- Empty plastic carrier tape, 16 mm wide, leaves a supply reel and hangs round this roller on a swinging arm. When the tape tightens, it swings the arm by up to 30 degrees and so starts the reel's motor.
- Datum: the arm's front face. A steel axle of 7.96 mm stands out from it, with 84.4 mm free up to its head.
- The tape's line runs from 2.25 to 18.25 mm. Off the reel, the tape may wander forward to 38 mm. It must touch neither the arm nor the axle's head.
- The tape should not be bent tighter than 30 mm radius. The roller must also be light, as the tape has to swing it.
- The nearest wall is 58 mm from the axle.
- Tape speed averages 20 mm/s, for 2,000 hours a year, without lubrication.
- 40 a year.

A light roller that runs dry on a steel axle suits acetal, turned from rod. The 8.1 mm bore is drilled from both ends and has 0.14 mm of play. At 84 mm long, the roller has 0.4 mm of end play.

The barrel is 60 mm across, so it bends the tape to the 30 mm radius asked for. A 24 mm barrel would make a roller of 53 g, but would bend the tape to 12 mm, 18 mm short, and the pockets might not recover. With a solid 60 mm barrel, the tape would have 340 g to swing. So the roller is hollowed 40 mm deep from each end, between a 14 mm hub and a 3 mm wall. That leaves a 4 mm web in the middle, and a mass of about 100 g.

Flanges of 78 mm stand 9 mm above the barrel and keep the tape off arm and axle head. They clear the nearest wall by 19 mm. The rear one is only 1.5 mm thick, so it ends at least 0.35 mm behind the tape's line. At 3 mm, like the front one, it would push the tape forward.

CAD program (CadQuery, mm):

```python
"""Dancer roller. Its rear flange stands just behind the tape's line, and keeps the tape off the arm."""

import cadquery as cq

DANCER_ROLLER_L = 84

lead = 0.3

result = (
    cq.Workplane("XY")
    .circle(78 / 2)
    .extrude(1.5)
    .faces(">Z")
    .workplane()
    .circle(60 / 2)  # bends the tape to 30 radius
    .extrude(DANCER_ROLLER_L - 3 - 1.5)
    .faces(">Z")
    .workplane()
    .circle(78 / 2)
    .extrude(3)
    # chamfers the outer rims of both end faces, not the bore
    .faces("<Z or >Z")
    .edges()
    .chamfer(lead)
    .faces(">Z")
    .workplane()
    .hole(8.1)
    # hollowed from both ends between hub and wall, so that the tape can swing it
    .faces(">Z")
    .workplane()
    .circle(60 / 2 - 3)
    .circle(14 / 2)
    .cutBlind(-40)
    .faces("<Z")
    .workplane()
    .circle(60 / 2 - 3)
    .circle(14 / 2)
    .cutBlind(-40)
)
```
